Dust on the code disc ruins a count. This part closes the space between an encoder's metal housing and its main circuit board, and holds the light source.

Heights are from the housing's plate. The housing offers a recess 54.2 mm across and 1 mm deep. The board's underside must be at 12.5, set by the pin header between the boards. Three M2.5 screws pass from the board into the housing at 23.5 mm radius, at 90° and every 120°. A glass disc, 39 mm across, spins between 5 and 6. The emitter, a metal can 4.7 mm across with a 5.4 mm flange, points down at the disc at 16.5 mm radius, -90°. It is soldered to the board, with the back of its flange at 12, and must lift out with the board.

Stray light is unwelcome, and it gets above 100 °C in there. Volume is 20,000 a year.

Ring, spacer and lamp holder become one moulding, in black PBT-GF30: opaque, and stiff at this temperature.

The ring is 12.5 mm high, so its top face sets the board's distance. The wall is 1.5 mm and tapers to 53.7 mm at the foot, which drops easily into the recess. Three bosses guide the screws and take their clamping force; they stay about 1 mm clear of the disc.

The emitter sits in a round boss, joined to the wall by a web 6 mm wide. Its bore is about 4.8 mm, close on the can, and a step at 11.6 supports the flange. That places the beam over the track. The boss ends at 7, 1 mm above the glass. The bore opens toward the board, so the soldered emitter can be withdrawn with it. All faces have draft along the axis, and the mould needs no slides.

The model, in CadQuery:

```python
"""Dust ring. Closes the room between housing and main board, spaces the board, and holds the emitter over the track."""

import math
import cadquery as cq

DRAFT_CORE = 3
ENCODER_FLOOR = 13
DISC_Z = 18
DISC_T = 1
TRACK_R = 16.5
DUST_D, DUST_WALL, DUST_H, DUST_SCREW_R, DUST_BOSS_D, DUST_ANGLE = 54, 1.5, 12.5, 23.5, 5.4, 90
EMITTER_ANGLE = -90
EMITTER_Z = 25
CAN_D = 4.7
CAN_FLANGE_D = 5.4
CAN_FLANGE_T = 0.4
BOARD_HOLE = 2.7


def tan(angle):
    return math.tan(math.radians(angle))


def polar(radius, angle):
    return radius * math.cos(math.radians(angle)), radius * math.sin(math.radians(angle))


def circle_of(radius, count, start=0):
    return [polar(radius, start + 360 * k / count) for k in range(count)]


def facing_front(z):
    return cq.Plane(origin=(0, 0, z), xDir=(1, 0, 0), normal=(0, 0, -1))


def section(profile):
    """A half section through (diameter, z), to revolve about z."""
    return cq.Workplane("XZ").polyline([(d / 2, z) for d, z in profile]).close()


def cored(d, z0, z1, draft=DRAFT_CORE):
    """A core pin that is d across at z0 and tapers toward z1."""
    profile = [(0, z0), (d, z0), (d - 2 * abs(z1 - z0) * tan(draft), z1), (0, z1)]
    return section(profile).revolve(360, (0, 0, 0), (0, 1, 0))


DUST_POINTS = circle_of(DUST_SCREW_R, 3, DUST_ANGLE)
EMITTER_POINT = polar(TRACK_R, EMITTER_ANGLE)
EMITTER_BORE, EMITTER_SEAT, HOLDER_FOOT = CAN_D + 0.1, EMITTER_Z - CAN_FLANGE_T - ENCODER_FLOOR, DISC_Z + DISC_T + 1 - ENCODER_FLOOR
EMITTER_BOSS_D = 8.4


def emitter_room():
    seat = cored(CAN_FLANGE_D + 0.4, DUST_H, EMITTER_SEAT, 1)
    bore = cored(EMITTER_BORE + 0.05, EMITTER_SEAT, HOLDER_FOOT, 0.5)
    return seat.union(bore).translate((*EMITTER_POINT, 0))


lean = 2 * DUST_H * tan(0.6)
ring = section(
    [(DUST_D - lean, 0), (DUST_D, DUST_H), (DUST_D - 2 * DUST_WALL - lean, DUST_H), (DUST_D - 2 * DUST_WALL, 0)]
).revolve(360, (0, 0, 0), (0, 1, 0))

for x, y in DUST_POINTS:
    ring = ring.union(cored(DUST_BOSS_D + lean, DUST_H, 0, 0.6).translate((x, y, 0)))
    ring = ring.cut(cored(BOARD_HOLE + lean, 0, DUST_H, 0.6).translate((x, y, 0)))

arm = (
    cq.Workplane(facing_front(DUST_H))
    .center(0, (TRACK_R + DUST_D / 2 - 1) / 2)
    .rect(6, DUST_D / 2 - 1 - TRACK_R)
    .extrude(2 * DUST_WALL, taper=1)
)
emitter_boss = cored(EMITTER_BOSS_D, DUST_H, HOLDER_FOOT, 1).translate((*EMITTER_POINT, 0))

result = ring.union(arm).union(emitter_boss).cut(emitter_room())
```
